- Job: keep the windings of a 48 V servo motor off the end of its steel stator stack, and hold the end turns in place. One sits at each end.
- Datum: the stack's end face, z = 0, z pointing away from the stack.
- Stack: bore 37 mm; nine teeth 6 mm wide; slots from 39.6 to 51.2 mm diameter, with mouths 2.4 mm wide.
- Paper slot liners, 0.25 mm thick, stand out to z = 1.5.
- Each tooth gets 17 turns of 0.9 mm wire, laid by a needle that travels through the slot mouths. End turns reach z = 6.
- A 36 mm rotor turns inside. The end shield leaves 54 mm diameter and more than 10 mm of depth.
- Winding temperature up to about 115 °C; the material must not feed a flame.
- 6,000 a year.

The part must insulate, stand 115 °C and resist the pull of the wire, so it is moulded in flame-retardant PBT with 30% glass.

A 1.5 mm base copies the stack's teeth and slots. The liners pass through its openings and end flush with it, which leaves no bare steel at the slot's edge. Two rims, 7 mm high, hold the end turns from inside and outside and stand 1 mm above them. The inner rim starts at 37.2 mm diameter, just behind the stack's bore, so it stays out of the rotor's gap. The outer rim is 1.1 mm thick at its foot and ends at 53.5 mm, inside the end shield's 54.

Nine gaps in the inner rim let the needle through. They are 2.4 mm wide at the stack, like the slot mouths, and 2.7 at the top. Together with the slightly leaning rims, this lets the part leave a mould that parts at the stack face.

CAD program (CadQuery, mm):

```python
"""Coil insulator."""

import math
import cadquery as cq

SLOTS = 9
BORE_D, TIP_D, YOKE_D, TOOTH_W, SLOT_MOUTH = 37, 39.6, 51.2, 6, 2.4
CAP_T, CAP_H, CAP_WALL = 1.5, 7, 1.1


def tan(degrees):
    return math.tan(math.radians(degrees))


def turned(points):
    """A solid of revolution about z from (radius, z) corners."""
    return cq.Workplane("XZ").polyline(points).close().revolve(360, (0, 0, 0), (0, 1, 0))


def slot():
    """One winding slot, on +x."""
    half = 180 / SLOTS
    apex = (TOOTH_W / 2) / math.sin(math.radians(half))
    wedge = (
        cq.Workplane("XY")
        .polyline([(apex, 0), (apex + YOKE_D, -YOKE_D * tan(half)), (apex + YOKE_D, YOKE_D * tan(half))])
        .close()
        .extrude(CAP_T)
    )
    return (
        cq.Workplane("XY")
        .circle(YOKE_D / 2)
        .circle(TIP_D / 2)
        .extrude(CAP_T)
        .intersect(wedge)
        .edges("|Z")
        .filter(lambda e: abs(e.Center().y) > 1)
        .fillet(0.8)
    )


inner, tip, yoke, lean = BORE_D / 2 + 0.1, TIP_D / 2 - 0.05, YOKE_D / 2 + 0.05, 0.1
outer = yoke + CAP_WALL
cap = turned([(inner, 0), (outer, 0), (outer - lean, CAP_H), (yoke + lean, CAP_H), (yoke, CAP_T), (tip, CAP_T), (tip - lean, CAP_H), (inner + lean, CAP_H)])

# the winding needle passes between the tooth shields
narrowing = 2 * CAP_H * tan(1.2)
mouth = (
    cq.Workplane("XY", origin=(TIP_D / 2, 0, 0))
    .rect(4 - narrowing, SLOT_MOUTH + 0.3 - narrowing)
    .workplane(offset=CAP_H)
    .rect(4, SLOT_MOUTH + 0.3)
    .loft()
)

winding_slot = slot()
for i in range(SLOTS):
    angle = (i + 0.5) * 360 / SLOTS
    cap = cap.cut(winding_slot.rotate((0, 0, 0), (0, 0, 1), angle))
    cap = cap.cut(mouth.rotate((0, 0, 0), (0, 0, 1), angle))

result = cap
```
